A small water regulator sits on each foot of a climbing robot. Its rubber diaphragm needs a cover that clamps the edge and holds the setting spring.

Datum: regulator axis, z=0 on the foot's flat top (mm).

- Seat on the foot: radius 38, with a wet room of radius 28 in its middle. Four 2.9 tapping screws on radius 34, first at 45°, heads 5.5 across.
- Diaphragm: radius 31.2, 1 thick, to be squeezed to 0.75 at its edge and free inside.
- A 38 mm spring plate lies on the diaphragm and moves 0.8. The spring, 11 across, rises to z=24 and pushes with 6.1 N.
- An adjusting cap screws in from above: a stud 8 long, M16 x 1.5 on its lower 5.5 and relieved above that, with a 30 mm shoulder landing at z=26.
- Splashing water. Annual need: twelve.

Clamping rubber evenly and holding a fine thread true to it both favour a turned part. I make it from aluminium bar, turned inside and out, then anodised.

The underside has a recess 0.75 mm deep and 31.5 in radius. The flange lands directly on the foot, so the diaphragm is always squeezed by a quarter, however hard the screws are driven. The clamped band runs from the wet room's edge at 28 to 31.2 mm.

Inside, a bore of 27 mm radius leaves the spring plate free, then narrows to the neck. The wall is 2.5 mm at the waist and 1.9 mm at its thinnest, where the bore's taper ends at z=17: ample for 6 N of spring. The neck is tapped from z=18 to 26, so all 5.5 mm of the cap's thread engage, and the neck's top is 30 mm across like the cap's shoulder.

The flange is 4 mm thick. Milling four bays above it makes room for the screw heads, 1.75 mm clear of the body, and leaves four 4 mm ribs that stiffen the rim.

The model, in CadQuery:

```python
"""Bonnet."""

import math
import cadquery as cq

CLEAR = {2.2: 2.5, 3: 3.4, 4: 4.5, 5: 5.5}  # clearance holes
WINDOW_R = 4
WET_R = 28
BONNET_R, BONNET_FLANGE, BONNET_H, BONNET_NECK_R, BONNET_SCREW_R = 38, 4, 26, 15, 34
BONNET_RIM, BONNET_WAIST, BONNET_RIB_W, BONNET_THREAD_Z = 6, (29, 12), 4, 17
DIAPHRAGM_ROOM = (31.5, 0.75)
KNOB_THREAD = 16


def polar(radius, angle):
    return radius * math.cos(math.radians(angle)), radius * math.sin(math.radians(angle))


def circle_of(radius, count, first=0):
    return [polar(radius, first + k * 360 / count) for k in range(count)]


BONNET_SCREWS = circle_of(BONNET_SCREW_R, 4, 45)
BONNET_DOME = ((BONNET_WAIST[0] - 1.5, BONNET_WAIST[1] + 1), (23.5, 20), (BONNET_NECK_R, BONNET_H - 1))
BONNET_ROOM = ((DIAPHRAGM_ROOM[0], 0), DIAPHRAGM_ROOM, (WET_R - 1, DIAPHRAGM_ROOM[1]), (WET_R - 1, BONNET_WAIST[1] - 3), (23.5, BONNET_THREAD_Z), (KNOB_THREAD / 2 + 1, BONNET_THREAD_Z))


def bonnet_bays():
    """The four bays between the flange's ribs."""
    plane = cq.Workplane("XY", origin=(0, 0, BONNET_FLANGE))
    return (
        plane.circle(BONNET_R + 12)
        .circle(BONNET_WAIST[0] + 0.5)
        .extrude(BONNET_H)
        .cut(plane.rect(4 * BONNET_R, BONNET_RIB_W).extrude(BONNET_H))
        .cut(plane.rect(BONNET_RIB_W, 4 * BONNET_R).extrude(BONNET_H))
        .edges("|Z")
        .fillet(WINDOW_R)
    )


bonnet = (
    cq.Workplane("XZ")
    .polyline([
        BONNET_DOME[2],
        (BONNET_NECK_R, BONNET_H),
        (KNOB_THREAD / 2, BONNET_H),
        (KNOB_THREAD / 2, BONNET_THREAD_Z + 1),
        *BONNET_ROOM[::-1],
        (BONNET_R, 0),
        (BONNET_R, BONNET_RIM),
        BONNET_WAIST,
        (BONNET_WAIST[0], BONNET_DOME[0][1]),
        BONNET_DOME[0],
    ])
    .threePointArc(BONNET_DOME[1], BONNET_DOME[2])
    .close()
    .revolve(360, (0, 0, 0), (0, 1, 0))  # the neck is tapped M16 x 1.5
    .cut(bonnet_bays())
    .cut(cq.Workplane("XY").pushPoints(BONNET_SCREWS).circle(CLEAR[3] / 2).extrude(BONNET_H))
)

result = bonnet
```
